- Keeps a bent propeller blade or a branch off the three motor leads on a quadcopter's arm.
- The leads are 1.8 mm thick and lie side by side, 5.5 mm wide in all, on the arm's flat top, which is 9.2 mm wide.
- Distances along the arm from the aircraft's centre: the leads rise toward the boards inside 53 mm; a body shell covers the arm out to 77.5 mm; the motor's own lead sleeve begins at 96.7 mm.
- The pilot checks the insulation by eye before flight.
- A lead must pull through when a motor is replaced.
- No screw holes may be added to the arm.
- 40,000 a year, outdoors.

The same section is needed all along the arm, so this is an extruded channel sawn to length. Polycarbonate is tough enough for a blade strike, and clear, so the leads can be inspected through it. It must be a UV-stabilised grade, because plain polycarbonate yellows and turns brittle in sunlight.

It is 9 mm wide, which just fits the arm's 9.2 mm flat, and 4 mm high. Walls of 1.1 mm leave a passage 6.8 x 2.9 mm. The leads take 5.5 x 1.8 mm of that and can be drawn through. The top corners are bevelled 1.2 mm so that a branch slides off.

At 43.5 mm long it runs from 53 mm to 96.5 mm: one end is tucked well under the body shell, the other stops 0.2 mm short of the motor's sleeve. The two feet of the channel are bonded to the arm, which spares the arm any holes.

CAD program (OpenSCAD, mm):

```openscad
// Wire guard.
//
// A clear channel that keeps a bent blade off the motor leads.
//
// x runs outward along the arm from the guard's inner end, 53 mm from the aircraft's centre; z = 0 is the arm's top.

$fn = 96;

GUARD_L = 43.5;
GUARD_W = 9;
GUARD_H = 4;
GUARD_WALL = 1.1;
GUARD_CHAMFER = 1.2;

eps = 0.01;

module guard_section(inset = 0, bottom = 0) {
    half = GUARD_W / 2 - inset;
    top = GUARD_H - inset;
    cut = GUARD_CHAMFER - 0.6 * inset;
    polygon([
        [half, bottom], [half, top - cut], [half - cut, top],
        [-half + cut, top], [-half, top - cut], [-half, bottom]
    ]);
}

module wire_guard() {
    rotate([90, 0, 90])
        linear_extrude(height = GUARD_L)
            difference() {
                guard_section();
                guard_section(GUARD_WALL, bottom = -eps);
            }
}

wire_guard();
```
